Each motor of a drone stands on a printed cage, and this part closes the cage on the side away from the motor. We need 120 a year.

The motor's axis is the datum; the arm leaves toward −x. The cage's face is an octagon 70 mm across flats with 9 mm posts at its corners. A neck 38 wide runs to x −62 and a tail 30 wide to x −102. Twelve M3 bolts come through aluminium sleeves, 5 mm outside with 0.2 mm chamfers: six on a 35 mm radius at ±22.5°, ±67.5° and ±112.5°, two at (−34.5, ±20.5), four at x −71 and −95, y ±8. Each clamps with about 1,670 N.

Four M4 cap screws, heads 7 mm, at x ±12.4, y ±12.4, hold the motor from inside the cage. They must be fitted and tightened with this part in place. Motor leads pass close beside the cage.

The bolts press this plate onto narrow sleeve ends: 1,670 N on 7.5 mm² is about 220 MPa. Plastic would creep there, so it is 6061-T6 sheet.

One millimetre is enough, because the sleeves stand behind every bolt and the plate bridges only between them. Each further millimetre would add about 17 g, six times over.

The outline follows the cage's face, posts, neck and tail included, so nothing sticks out to chafe the motor leads. The middle stays closed except for four 8.5 mm holes, which let the 7 mm heads and their key through to the motor. The twelve bolt holes are 3.4 mm.

All of it is a flat profile, cut by laser in one go, tumbled to take off the burr, and anodised.

The model, in CadQuery:

```python
"""Cage cover plate."""

import math
import cadquery as cq

SIDES = (1, -1)
M3_HOLE = 3.4


def sin(angle):
    return math.sin(math.radians(angle))


def cos(angle):
    return math.cos(math.radians(angle))


ARM = 30
CAGE_AF = 70
CAGE_POST = 9
CAGE_NECK, CAGE_NECK_W, CAGE_TAIL, CAGE_COVER_T = 62, 38, 102, 1
CAGE_BOLTS = [(CAGE_AF / 2 * cos(a), CAGE_AF / 2 * sin(a)) for a in (-112.5, -67.5, -22.5, 22.5, 67.5, 112.5)] + [(-34.5, s * 20.5) for s in SIDES]
TAIL_BOLTS = [(x, y) for x in (-95, -71) for y in (8, -8)]
MOTOR_PCD = 35
ACCESS_D = 8.5
MOTOR_SCREWS = [(MOTOR_PCD / 2 * cos(a), MOTOR_PCD / 2 * sin(a)) for a in (45, 135, 225, 315)]


def cage_blank(thickness):
    """The octagon with its posts, the neck round the tube, and the tail along it."""
    corner_r = CAGE_AF / 2 / cos(22.5)
    corners = [(corner_r * cos(22.5 + 45 * i), corner_r * sin(22.5 + 45 * i)) for i in range(8)]
    octagon = cq.Workplane("XY").polyline(corners).close().extrude(thickness)
    posts = cq.Workplane("XY").pushPoints(CAGE_BOLTS).circle(CAGE_POST / 2).extrude(thickness)
    neck = cq.Workplane("XY").center(-CAGE_NECK / 2, 0).rect(CAGE_NECK, CAGE_NECK_W).extrude(thickness)
    tail = cq.Workplane("XY").center(-CAGE_TAIL / 2, 0).rect(CAGE_TAIL, ARM).extrude(thickness)
    return octagon.union(posts).union(neck).union(tail)


plate = (
    cage_blank(CAGE_COVER_T)
    .faces(">Z")
    .workplane(origin=(0, 0, 0))
    .pushPoints(CAGE_BOLTS + TAIL_BOLTS)
    .hole(M3_HOLE)
    .pushPoints(MOTOR_SCREWS)
    .hole(ACCESS_D)  # the motor screws and their key pass these holes
)

result = plate
```
